- Where: a nylon ring carries a tilting motor cup on two bolts. At each bolt this piece sits in the ring's wall.
- Datum: distance from the ring's centre, along the bolt.
- Inner side: a 684 ball bearing ends at 39.5. Its inner ring is 4 in bore and 5.6 outside, and its outer ring must turn freely.
- Ring wall: from 41 to 48, to be bored to suit.
- Outer side: washer and nut bear at 48, in a recess 12 across.
- Bolt: M4, plain shank in the bearing.
- Loads: 50 N across the bolt at the bearing's middle, 37.5 out, and about 1 kN of clamping, which must hold for years without retightening.
- Outdoors, light rain.
- Quantity: 80 a year.

Nylon creeps under a tightened nut, so the clamping must run through metal from nut to bearing. A sleeve 8.5 long fills the way from 39.5 to 48.

It must press on the bearing's inner ring only. Its last 1 mm is therefore turned down to 5.6, that ring's own outside, with a 0.1 chamfer. The remaining 7.5 is 7 across. This gives the ring's wall a wider seat. The 50 N acts 7 from the wall's middle, so the seat's edge sees 50 / 49 + 350 / 57 = 7 MPa, which nylon bears.

The nose's chamfered end is the weakest section, 9.7 mm² round a 4.1 bore. One kilonewton gives 103 MPa there, which stainless 303 bears. It also turns freely and needs no coating against rain. The step and bore are concentric by turning, which suits a small round part at 80 a year.

The model, in FreeCAD:

```python
"""Pivot sleeve. The carrier's bolt clamps a bearing's inner ring on its nose, steel on steel.

Its step is at z = 0, which lies 40.5 from the ring's centre, and z points outward, to the nut.
"""

import FreeCAD as App
import Part
from FreeCAD import Vector

CUP_BEARING_INNER = 5.6  # 684
RING_NUT_X = 48
PIVOT_HOLE = 4.1
CUP_BEARING_X = 39.5
PIVOT_SLEEVE_LONG = 1
PIVOT_SLEEVE_HEAD_D = 7
PIVOT_SLEEVE_HEAD_LONG = RING_NUT_X - CUP_BEARING_X - 1
BUSH_EDGE = 0.1

nose = Part.makeCylinder(CUP_BEARING_INNER / 2, PIVOT_SLEEVE_LONG, Vector(0, 0, -PIVOT_SLEEVE_LONG))
end_edges = [e for e in nose.Edges if abs(e.CenterOfMass.z + PIVOT_SLEEVE_LONG) < 0.001]
nose = nose.makeChamfer(BUSH_EDGE, end_edges)
head = Part.makeCylinder(PIVOT_SLEEVE_HEAD_D / 2, PIVOT_SLEEVE_HEAD_LONG)
hole = Part.makeCylinder(
    PIVOT_HOLE / 2,
    PIVOT_SLEEVE_LONG + PIVOT_SLEEVE_HEAD_LONG + 2,
    Vector(0, 0, -PIVOT_SLEEVE_LONG - 1),
)

result = nose.fuse(head).cut(hole).removeSplitter()
Part.show(result)
```
